Two jobs fall to one small part on a quadcopter's deck: it is the nut for two arm screws, and it holds the front of the electronics cover.

Datum is the deck surface on the centre line, at the screws' own line.
- M3 arm screws come up at x = ±9.5 mm, and their tips reach 4 mm above the deck. Each pulls down with up to 100 N.
- The cover's inner faces are at x = ±26.8 mm. M3 screws pass through them 4 mm above the deck and reach in to x = ±20.9 mm. From about 6.9 mm above the deck the faces lean in, to x = ±26.2 mm at 7.3 mm.
- Motor leads cross overhead between x = 7 and 14 mm on each side, no lower than 4.7 mm.
- Neighbouring electronics leave 12 mm ahead and 9 mm behind.
- The cover and its load weigh under 0.1 kg, and the aircraft climbs at up to 70 m/s².

2,000 a year.

Threads in two directions and a low middle suggest a bar with raised ends. It is milled from 6061-T6 aluminium, which holds M3 threads without inserts.

The bar is 8 mm wide and 4 mm thick, the full reach of the arm screws. Their tips end flush with its top, so nothing stands up towards the leads, which clear it by 0.7 mm.

At each end an ear rises to 7.3 mm, because the cover's screw lies 4 mm up and needs metal round it. That leaves 1.8 mm above the thread. The ear's outer top corner is cut away, 1 mm along and 0.7 mm down, to clear the cover where it leans in. The ears are 9.3 mm long, with 6.7 mm of thread for the 5.7 mm that the screw enters.

Overall length is 53.2 mm, about 0.2 mm short of the cover at each side, so the cover slips over and is drawn in only slightly. The cover's pull, under 8 N in a climb with its weight included, is small for these threads.

The model, in build123d:

```python
"""Shell bracket. A cross bar that is the nut of two arm screws and takes the shell's front screws."""

import math
from build123d import *

PAD_T, PLATE_T, ARM_T = 2, 4, 8
ARM_Z = PAD_T + PLATE_T
UPPER_Z = ARM_Z + ARM_T
DECK_Z = UPPER_Z + PLATE_T
BRACKET_X = 9.5
FORE_Z = 22
BRACKET_HALF = 26.6
BRACKET_W, BRACKET_T, EAR_T, EAR_H, EAR_TAP = 8, 4, 9.3, 7.3, 6.7
DOWN = (Align.CENTER, Align.CENTER, Align.MAX)


def closed(half):
    """A whole outline from its port half."""
    return [*half, *[(-p[0], *p[1:]) for p in reversed(half)]]


def outline(corners):
    """A face through corners (u, v) or (u, v, radius)."""
    if sum(a[0] * b[1] - a[1] * b[0] for a, b in zip(corners, [*corners[1:], corners[0]])) < 0:
        corners = corners[::-1]
    points, ends, edges = [Vector(c[0], c[1]) for c in corners], [], []
    for k, corner in enumerate(corners):
        p, r = points[k], corner[2] if len(corner) > 2 else 0
        a, b = (points[k - 1] - p).normalized(), (points[(k + 1) % len(points)] - p).normalized()
        half = math.acos(max(-1, min(1, a.dot(b)))) / 2
        back = r / math.tan(half)
        ends.append((p + a * back, p + (a + b).normalized() * (r / math.sin(half) - r) if r else None, p + b * back))
    for k, (start, middle, end) in enumerate(ends):
        if middle is not None:
            edges.append(Edge.make_three_point_arc(start, middle, end))
        edges.append(Edge.make_line(end, ends[(k + 1) % len(ends)][0]))
    return Face(Wire(edges))


BRACKET_PROFILE = closed([(BRACKET_HALF, 0, 0.5), (BRACKET_HALF, EAR_H - 0.7), (BRACKET_HALF - 1, EAR_H), (BRACKET_HALF - EAR_T, EAR_H, 0.8), (BRACKET_HALF - EAR_T, BRACKET_T, 2.2)])

with BuildPart() as part:
    with BuildSketch(Plane.XZ):
        add(outline(BRACKET_PROFILE))
    extrude(amount=BRACKET_W / 2, both=True)
    with Locations((BRACKET_X, 0, BRACKET_T), (-BRACKET_X, 0, BRACKET_T)):
        Hole(1.5)
    for side in (1, -1):
        with Locations(Location((side * BRACKET_HALF, 0, FORE_Z - DECK_Z), (0, side * 90, 0))):
            Cylinder(1.5, EAR_TAP, align=DOWN, mode=Mode.SUBTRACT)
            Cylinder(1.25, EAR_TAP + 1.2, align=DOWN, mode=Mode.SUBTRACT)

result = part.part
```
